- Job: keep the top of a lift-off cover panel in its frame opening, and close the gap above it.
- It hangs under a rail 76 mm deep, to which it is welded, between posts 966 mm apart. Measure from the frame's front face and the rail's underside.
- The panel is 962 mm wide, 895 mm high and 25 mm deep. When seated, its front lies 14 mm behind the frame's face and its top 38 mm below the rail.
- To remove the panel, hands lift it at least 15 mm, which frees the hooks at its foot. They then swing the foot outward by at least 10° and lower the panel away.
- The panel weighs up to 107 N, and may be pushed up hard against its stop.
- Nothing may stand proud of the frame's face.
- Indoor use; 75 a year.

A channel that opens downward does the whole job: its front leg holds the panel in, its web stops the lift, and its back leg guides the top. I fold it from 2 mm S235 sheet, as no stock channel has this section. The legs are longer than the web is wide, so the second bend needs a deep gooseneck punch. The model shows square corners; bent to 2 mm inside, they still clear the panel.

- **Legs, 50 mm high:** they cover the 38 mm gap and still hold 12 mm of the seated panel.
- **Lift:** the panel rises 36 mm before it meets the web, well over the 15 mm its hooks need.
- **Depth, 41 mm outside:** with the strip's face 2 mm behind the frame's, the panel has 10 mm free in front and 2 mm behind.
- **Swing:** the raised panel stands 48 mm deep between the legs, so it tilts by atan(10 ÷ 48) = 11.8°. With only 5 mm in front it would tilt 6°, short of the 10° asked for.
- **Length, 962 mm:** this leaves 2 mm at each post.

The model, in build123d:

```python
"""End strip. The rail's underside is z = 0; the strip's own face is y = 0, 2 mm behind the frame's face."""

from build123d import *

WIDTH = 1220
POST_W = 127
END_OPENING = WIDTH - 2 * POST_W
PANEL_RECESS, PANEL_GAP = 14, 2
PANEL_D = 25
STRIP_H, STRIP_RECESS = 50, 2
STRIP_T, STRIP_PLAY = 2, 2
CUT = Mode.SUBTRACT


def block(x0, x1, y0, y1, z0, z1, mode=Mode.ADD):
    with Locations(((x0 + x1) / 2, (y0 + y1) / 2, (z0 + z1) / 2)):
        Box(abs(x1 - x0), abs(y1 - y0), abs(z1 - z0), mode=mode)


opening = END_OPENING

depth, half = PANEL_RECESS - STRIP_RECESS + PANEL_D + STRIP_PLAY + STRIP_T, opening / 2 - PANEL_GAP
with BuildPart() as strip:
    block(-half, half, 0, depth, -STRIP_H, 0)
    block(-half, half, STRIP_T, depth - STRIP_T, -STRIP_H, -STRIP_T, CUT)

result = strip.part
```
